- First gear on the motor of a small servo; it must give a 4.9:1 reduction.
- Motor shaft: 1.5 mm, knurled, ending 4.0 above the motor's mounting face. The motor's boss fills the first 1.2.
- Mating wheel: 49 teeth, module 0.3, 20 degrees, profile shift -0.4, teeth thinned by 0.025. Its axis is 8.85 away and its teeth lie 2.8 to 3.8 above the mounting face.
- Space: a greased pocket 4.9 across with its roof at 4.4.
- 5.9 mN m at stall, 21,200 rpm unloaded, both directions.
- 20,000 a year.

A ratio of 4.9 against 49 teeth means ten teeth, and 8.85 centres agree with that at module 0.3. Ten teeth would be undercut, so I shift the profile out by 0.4, which matches the wheel's -0.4 and keeps the centres. The tip comes to 3.84, with room in the pocket.

The tooth force is only 5.9 / 1.5 = 3.9 N, about 37 MPa at the root on the 1 mm of shared face. Brass carries that, and it turns and hobs quickly from bar.

The bore is 1.45, pressed onto the 1.5 knurl, with a 0.3 lead-in at the motor end. That leaves 0.52 of brass under the tooth roots. The pinion is 2.3 long, although the wheel needs only 1, because the extra length is grip on the shaft. The teeth are thinned by 0.025 for backlash.

The part in CadQuery (millimetres):

```python
"""Motor pinion. z = 0 is its motor end, 1.7 above the motor's mounting face."""

from math import acos, cos, pi, radians, sin, tan
import cadquery as cq

STAGE_1 = dict(module=0.3, teeth=10, backlash=0.025)
PRESSURE = 20
SHIFT = 0.4
LEAD_IN = 0.3
MOTOR_PINION_L = 2.3
MOTOR_PINION_BORE = 1.45


def turned(profile):
    """An upright solid of revolution from (diameter, z) corners."""
    return (
        cq.Workplane("XZ")
        .polyline([(d / 2, z) for d, z in profile])
        .close()
        .revolve(360, (0, 0, 0), (0, 1, 0))
    )


def socket(d, mouth, floor, lead=LEAD_IN):
    """A straight seat with a lead-in at its mouth."""
    inward = lead if floor > mouth else -lead
    return turned([(0, mouth), (d + 2 * lead, mouth), (d, mouth + inward), (d, floor), (0, floor)])


def tip_d(module, teeth, shift):
    return module * (teeth + 2 + 2 * shift)


def toothed(module, teeth, shift, backlash):
    """Outline of an involute gear with a tooth on +x."""
    angle = radians(PRESSURE)
    base, tip = module * teeth / 2 * cos(angle), tip_d(module, teeth, shift) / 2
    root = tip - 2.25 * module
    involute = lambda a: tan(a) - a
    polar = lambda r, a: (r * cos(a), r * sin(a))
    half = (pi / 2 + 2 * shift * tan(angle) - backlash / module) / teeth + involute(angle)
    start = max(base, root)
    flank = [(r, half - involute(acos(base / r))) for r in (start + (tip - start) * k / 4 for k in range(5))]
    pitch, foot, crest = 2 * pi / teeth, flank[0][1], flank[-1][1]
    outline = cq.Workplane("XY").moveTo(*polar(root, -foot))
    for k in range(teeth):
        mid = k * pitch
        if root < base:
            outline = outline.lineTo(*polar(base, mid - foot))
        outline = (
            outline.spline([polar(r, mid - a) for r, a in flank[1:]], includeCurrent=True)
            .threePointArc(polar(tip, mid), polar(tip, mid + crest))
            .spline([polar(r, mid + a) for r, a in flank[-2::-1]], includeCurrent=True)
        )
        if root < base:
            outline = outline.lineTo(*polar(root, mid + foot))
        outline = outline.threePointArc(polar(root, mid + pitch / 2), polar(root, mid + pitch - foot))
    return outline.close()


result = (
    toothed(shift=SHIFT, **STAGE_1)
    .extrude(MOTOR_PINION_L)
    .cut(socket(MOTOR_PINION_BORE, 0, MOTOR_PINION_L))
)
```
